I need the first-stage rotor of a vane vacuum pump. It takes the belt pulley and also drives the second rotor. Distances are in mm from the middle bush's end face toward the pulley.

The drum works in a 170 bore, 20 off centre, between that face and a cover at 106. Two opposed vanes, 12.96 thick and 79 deep, share one slot. The bush, 55 outside, sits flush in the partition that closes this end of the drum's bore, and takes a journal in its 35 bore; at -33.5 the second rotor begins, with a groove 13 wide and 12 deep, in line with this rotor's vanes.

Lip seals run on 42 at 130 to 138 and on 35 at 171 to 178. A 6007 bearing with circlip sits at 150 to 164, the pulley (bore 25, key 8, M12 nut) at 182 to 216.

Speed is 320 r/min, peak torque 69 N m. A spring washer holds the rotor against the bush. The drum may run 10 K hotter than its casing. Our foundry can't cast lumps over 100 soundly. 1,000 a year.

The drum is thicker than our foundry can cast soundly, so drum, journal and shaft are turned as one piece from continuously cast GJS-600 bar and ground between the same centres.

At 129.9 mm the drum clears the bore by 0.05 mm at its closest. There a vane reaches only 65 mm from the axis, so its heel passes 14 mm beyond it. The 13 mm slot therefore goes right through.

A 52 mm collar bears on the bush and stands 0.03 mm proud of the drum's sealing land, so the land can't rub. The other end keeps 0.07 mm from the cover; 10 K of extra heat takes 106 x 0.000011 x 10 = 0.012 mm of that.

A tongue 12.94 mm thick drives the second rotor. If it carried all 69 N m, its shear would be 69,000 / (0.26 x 33 x 12.94²) = 48 MPa. The 21 mm left under the pulley's key seat sees 38 MPa.

The model, in OpenSCAD:

```openscad
// High rotor.

$fn = 192;

PUMP_Y = 140;
BORE_D = 170;
OFFSET = 20;
HIGH_L = 106;
PARTITION_L = 66;
LOW_L = 52;
HALF = (HIGH_L + PARTITION_L + LOW_L) / 2;
HIGH_Y = HALF - HIGH_L / 2;
SEAL_GAP = 0.05;
JOURNAL_PLAY = 0.03;
// At a drum's sealing lands: the first is its thrust collar's height, the second takes its growth when hot
PARTITION_GAP = 0.03;
COVER_GAP = 0.07;
BEARING_PRESS = 0.015;
PULLEY_PRESS = 0.01;
HIGH_ROTOR_D = BORE_D - 2 * (OFFSET + SEAL_GAP);
DISH_FROM = 26;
DISH_TO = 52;
DISH = 1;
DISH_R = 0.4;
SLOT_T = 13;
SLOT_OVER = 0.5;
STUB_D = 35;
TONGUE_T = SLOT_T;
TONGUE_L = 12;
TONGUE_PLAY = 0.06;
STUB_GAP = 1;
LAND_D = 42;
SHOULDER_D = 40;
SHAFT_D = 35;
PULLEY_SEAT_D = 25;
SHAFT_THREAD = 12;
SHAFT_THREAD_L = 19;
SHAFT_RELIEF = 4;
CENTRE_D = 4;
BEARING_W = 14;
KEY_W = 8;
KEY_H = 7;
KEY_L = 28;
KEY_SUNK = 4;
KEY_SEAT_R = 0.5;
RELIEF_D = 9.4;
RELIEF_R = 1.5;
SHAFT_GROOVE = [33, 1.6];  // DIN 471: diameter, width
BEARING_AT = 44;
BEARING_END = BEARING_AT + BEARING_W;
PULLEY_HUB_L = 34;
PULLEY_Y = 328;
SHOULDER_R = 0.8;
// From the drum's middle
SHAFT_LAND_END = HIGH_L / 2 + BEARING_AT;
SHAFT_CLIP_AT = HIGH_L / 2 + BEARING_END;
SHAFT_SHOULDER = PULLEY_Y - PUMP_Y - HIGH_Y;
SHAFT_STEP = SHAFT_SHOULDER + PULLEY_HUB_L - 1;
SHAFT_END = SHAFT_STEP + SHAFT_RELIEF + SHAFT_THREAD_L;

HIGH_ENDS = [-HIGH_L / 2, HIGH_L / 2 - COVER_GAP];
HIGH_LANDS = [HIGH_ENDS[0] + PARTITION_GAP, HIGH_ENDS[1]];
TIP = -(HIGH_L + PARTITION_L - STUB_GAP) / 2 - TONGUE_L;

eps = 0.1;

// The arc that rounds corner p, on the way from a to b.
function fillet(a, p, b, radius, steps = 12) =
    let (
        u = (a - p) / norm(a - p),
        v = (b - p) / norm(b - p),
        half = acos(u * v) / 2,
        centre = p + (u + v) / norm(u + v) * radius / sin(half),
        from = p + u * radius / tan(half) - centre,
        start = atan2(from[1], from[0]),
        sweep = -sign(cross(u, v)) * (180 - 2 * half)
    )
    [for (i = [0 : steps])
        centre + radius * [cos(start + sweep * i / steps), sin(start + sweep * i / steps)]];

// Corners (r, z) of the drum. Each end leaves a land at the rim to seal on the
// end wall, with oil behind it; toward the partition the collar stands proud of it.
function drum(d, ends, lands, under, over) = [
    [under, ends[0]],
    [DISH_FROM, ends[0]],
    each fillet([DISH_FROM, ends[0]], [DISH_FROM, lands[0] + DISH], [DISH_TO, lands[0]], DISH_R),
    [DISH_TO, lands[0]],
    [d / 2, lands[0]],
    [d / 2, lands[1]],
    [DISH_TO, lands[1]],
    each fillet([DISH_TO, lands[1]], [DISH_FROM, lands[1] - DISH], [DISH_FROM, ends[1]], DISH_R),
    [DISH_FROM, ends[1]],
    [over, ends[1]]
];

// A shaft's key seat, on its +y side.
module key_seat(d, middle, length = KEY_L) {
    translate([0, d / 2 - KEY_SUNK, middle])
        rotate([-90, 0, 0])
            hull()
                for (side = [-1, 1])
                    translate([0, side * (length - KEY_W) / 2, 0])
                        rotate_extrude($fn = 96)
                            hull() {
                                translate([KEY_W / 2 - KEY_SEAT_R, KEY_SEAT_R])
                                    circle(KEY_SEAT_R, $fn = 48);
                                square([KEY_W / 2 - KEY_SEAT_R, KEY_H]);
                                translate([0, KEY_SEAT_R])
                                    square([KEY_W / 2, KEY_H - KEY_SEAT_R]);
                            }
}

// Drum, journal and drive shaft are one piece, ground between the same centres.
module high_rotor_blank() {
    stub = (STUB_D - JOURNAL_PLAY) / 2;
    land = LAND_D / 2;
    r = SHAFT_D / 2;
    bearing = r + BEARING_PRESS / 2;
    groove = SHAFT_GROOVE[0] / 2;
    seat = (PULLEY_SEAT_D + PULLEY_PRESS) / 2;
    thread = SHAFT_THREAD / 2;
    clip_end = SHAFT_CLIP_AT + SHAFT_GROOVE[1];
    relief_end = SHAFT_STEP + SHAFT_RELIEF;
    centre_depth = CENTRE_D * cos(30);  // 60 degrees, for grinding between centres

    rotate_extrude()
        difference() {
            polygon([
                [0, TIP + centre_depth],
                [CENTRE_D / 2, TIP],
                [stub - 1, TIP],
                [stub, TIP + 1],
                each drum(HIGH_ROTOR_D, HIGH_ENDS, HIGH_LANDS, stub, land),
                [land, SHAFT_LAND_END - 3],
                [SHOULDER_D / 2, SHAFT_LAND_END],
                [bearing, SHAFT_LAND_END],
                [bearing, SHAFT_CLIP_AT],
                [groove, SHAFT_CLIP_AT],
                [groove, clip_end],
                [r, clip_end],
                [r, SHAFT_SHOULDER - 2],
                [r - 0.7, SHAFT_SHOULDER],
                each fillet([r - 0.7, SHAFT_SHOULDER], [seat, SHAFT_SHOULDER], [seat, SHAFT_STEP - 1], SHOULDER_R),
                [seat, SHAFT_STEP - 1],
                [seat - 1, SHAFT_STEP],
                [thread, SHAFT_STEP],
                [thread, SHAFT_END - 1.5],
                [thread - 1.5, SHAFT_END],
                [CENTRE_D / 2, SHAFT_END],
                [0, SHAFT_END - centre_depth]
            ]);
            // Thread relief
            hull()
                for (z = [SHAFT_STEP + RELIEF_R, relief_end - RELIEF_R])
                    translate([RELIEF_D / 2 + RELIEF_R, z])
                        circle(RELIEF_R, $fn = 96);
        }
}

difference() {
    high_rotor_blank();
    key_seat(PULLEY_SEAT_D, SHAFT_SHOULDER + PULLEY_HUB_L / 2);
    cube([BORE_D, SLOT_T, HIGH_L + 2 * SLOT_OVER], center = true);
    // The tongue that drives the low rotor
    for (side = [-1, 1])
        translate([0, side * (TONGUE_T - TONGUE_PLAY + STUB_D) / 2, TIP + (TONGUE_L - eps) / 2])
            cube([STUB_D + 2 * eps, STUB_D, TONGUE_L + eps], center = true);
}
```
